Installers wire a valve's plug with a small screwdriver, often more than once. This part clamps a bare wire against a fixed brass tongue.

- The tongue is 2.6 mm wide, 0.8 mm thick and 5.2 mm high; the part is fitted from above
- Wires: 0.34 to 1.5 mm², stranded
- An M2.5 × 5 screw, reached from the tongue's front, clamps with up to 400 N
- The screw must not cut the strands
- The channel round it is 5.4 mm wide, with 5.6 mm of height below a circuit board; it has to stop the part from turning with the screw
- Behind the tongue's middle there are 4 mm to the channel's back
- Splash-proof housing, 220 V
- Six per valve, 300,000 a year

If the screw pressed on the wire it would cut strands. So it bears on the tongue instead, and draws a closed frame forward that squeezes the wire from behind.

The frame's window is 2.8 mm square. The tongue takes 0.8 mm of it and leaves 2 mm for the wire, enough for 1.5 mm². The frame is 5 mm wide, so the channel's walls stop it from turning, and 5.2 mm high to clear the board.

On the screw's side the wall is 2.7 mm thick, which gives six turns of M2.5 thread. The side walls are 1.1 mm and carry 400 N at 35 MPa of tension. The 1 mm floor behind the wire spans 3.9 mm between their middles, and they are too thin to hold its ends rigid. Under a central load it bends to about 280 MPa, and the walls, which bend with it, reach about 180 MPa. Half-hard C360 bar stands that, but only just: it yields at about 310 MPa.

A folded strip would need extra thickness for the thread. I saw the pieces from rectangular brass bar, then drill, broach the square window and tap. C360 cuts freely in all these steps.

The part in build123d (millimetres):

```python
"""Terminal cage. Its screw bears on the contact's tongue and draws the floor, at y = 0, against the wire behind it."""

from build123d import *

CAGE_W, CAGE_H, CAGE_WINDOW, CAGE_FLOOR, CAGE_ROOF = 5, 5.2, 2.8, 1, 2.7  # takes 0.34 to 1.5 mm2
CLAMP_D = 2.5

with BuildPart() as cage:
    with BuildSketch():
        with Locations((0, CAGE_FLOOR)):
            Rectangle(CAGE_W, CAGE_FLOOR + CAGE_WINDOW + CAGE_ROOF, align=(Align.CENTER, Align.MAX))
        Rectangle(CAGE_WINDOW, CAGE_WINDOW, align=(Align.CENTER, Align.MAX), mode=Mode.SUBTRACT)
    extrude(amount=CAGE_H / 2, both=True)
    with BuildSketch(Plane.XZ):
        Circle(CLAMP_D / 2)
    extrude(amount=CAGE_WINDOW + CAGE_ROOF, mode=Mode.SUBTRACT)

result = cage.part
```
